A pin coupling joins an upright turbine shaft to the generator above. This half sits on the turbine shaft and is driven through rubber bushes. Heights are from the shaft's shoulder, on which it rests.

- The shaft is 34.98 mm up to +63 mm, with a key 10 × 8 × 50 sunk 5 mm and centred at +32 mm.
- Six pins hang from the generator's half on a 124 mm circle, the nearest 30° from the key. Each carries a bush 25.8 mm across, from +45 to +65 mm, with a hexagon head below it, 22 mm across corners.
- The generator must lift off with its pins in place. Single pins must also come out downward.
- The generator's half starts at +68 mm. A fixed bearing cap ends at −3 mm.
- The stool lifts off over this half; its bore is 268 mm.
- Torque is 130 N m at most, and runaway 3,750 r/min.
- The air is damp.
- Yearly quantity: 100.

The pins have to pass right through this half, upward with the generator or downward one by one. Each of its six holes is therefore 26 mm, which lets the bush slide and the 22 mm head through. The hub below is 90 mm across and stays 4 mm inside the holes, so nothing stands in a pin's way.

The flange is 20 mm thick, the length of a bush, and 160 mm across, with 5 mm of iron outside each hole. A pin carries 130 / (6 × 0.062) = 350 N, which presses the rubber with only 350 / (26 × 20) = 0.7 MPa.

The whole half is 65 mm long and covers the key, which bears on it with 7,400 / (40 × 3) = 62 MPa. An M8 set screw over the key keeps the half from creeping up the shaft.

Cast iron suits these stresses. At runaway the rim moves at 31 m/s, or about 7,200 × 31² = 7 MPa. Sand casting gives the stepped shape, with draft on the hub. The half is then turned all over, which makes the hub straight, and its holes and keyway are machined.

CAD program (build123d, mm):

```python
"""Lower coupling half."""

from build123d import *

CAST_FILLET = 3
COUPLING_KEY = (10, 8, 50, 5)
COUPLING_D, COUPLING_Z, COUPLING_HUB_D, COUPLING_FLANGE_Z = 160, 415, 90, 460
COUPLING_FACE_Z = 480
COUPLING_BORE = 35
PINS = 6
PIN_CIRCLE = 124
BUSH_D = 26
SET_SCREW_Z = 437
FLIP = Rot(180, 0, 0)


def up(z, turn=0):
    return Pos(0, 0, z) * Rot(0, 0, turn)


def circle_of(count, d, z=0, start=0, down=False):
    """Places evenly round the shaft; down: their Z points to the floor."""
    return [up(z, start + 360 / count * k) * Pos(d / 2, 0, 0) * (FLIP if down else Location()) for k in range(count)]


def radial(r, z, turn=0):
    """A place whose Z points away from the shaft."""
    return up(z, turn) * Pos(r, 0, 0) * Rot(0, 90, 0)


class R(float):
    """A corner's radius, where a plain number is a chamfer."""


def half_section(points, base=0):
    """A section to revolve about Z: corners (radius, height) or (radius, height, chamfer or R), with base moved to zero."""
    corners, rounds = [], []
    for before, (r, z, *edge), after in zip(points[-1:] + points[:-1], points, points[1:] + points[:1]):
        here = Vector(r, z - base)
        if edge and isinstance(edge[0], R):
            rounds.append((here, edge.pop()))
        corners += [here + Vector(p[0] - r, p[1] - z).normalized() * edge[0] for p in (before, after)] if edge else [here]
    with BuildSketch(Plane.XZ) as sketch:
        with BuildLine():
            Polyline([corner for corner, after in zip(corners, corners[1:] + corners[:1]) if corner != after], close=True)
        make_face()
        for corner, radius in rounds:
            fillet(sketch.vertices().sort_by_distance(corner)[0], radius)
    return sketch.sketch


def cut(tool, places):
    with Locations(*places):
        add(tool, mode=Mode.SUBTRACT)


def cutter(points):
    with BuildPart() as tool:
        revolve(half_section([(0, points[0][1]), *points, *([(0, points[-1][1])] if points[-1][0] else [])]), Axis.Z)
    return tool.part


def through(d, depth):
    return cutter([(d / 2, 0), (d / 2, -depth)])


def keyway(key, d, length):
    """A broached keyway up from Z = 0."""
    Box(keyway_top(key, d), key[0], length, align=(Align.MIN, Align.CENTER, Align.MIN), mode=Mode.SUBTRACT)


def key_top(key, d):
    return d / 2 - key[3] + key[1]


def keyway_top(key, d):
    return key_top(key, d) + 0.3


top, bore, hub, r = COUPLING_FACE_Z - COUPLING_Z, COUPLING_BORE / 2, COUPLING_HUB_D / 2, COUPLING_D / 2
with BuildPart() as half:
    revolve(half_section([(bore, COUPLING_Z, 0.3), (hub, COUPLING_Z, 1), (hub, COUPLING_FLANGE_Z, R(CAST_FILLET)), (r, COUPLING_FLANGE_Z, 1),
                          (r, COUPLING_FACE_Z, 1), (bore, COUPLING_FACE_Z, 1)], COUPLING_Z), Axis.Z)
    keyway(COUPLING_KEY, COUPLING_BORE, top)
    cut(cutter([(BUSH_D / 2 + 1, 0), (BUSH_D / 2, -1), (BUSH_D / 2, COUPLING_FLANGE_Z - COUPLING_FACE_Z)]), circle_of(PINS, PIN_CIRCLE, top, 180 / PINS))
    cut(through(8, hub - bore), [radial(hub, SET_SCREW_Z - COUPLING_Z)])

result = half.part
```
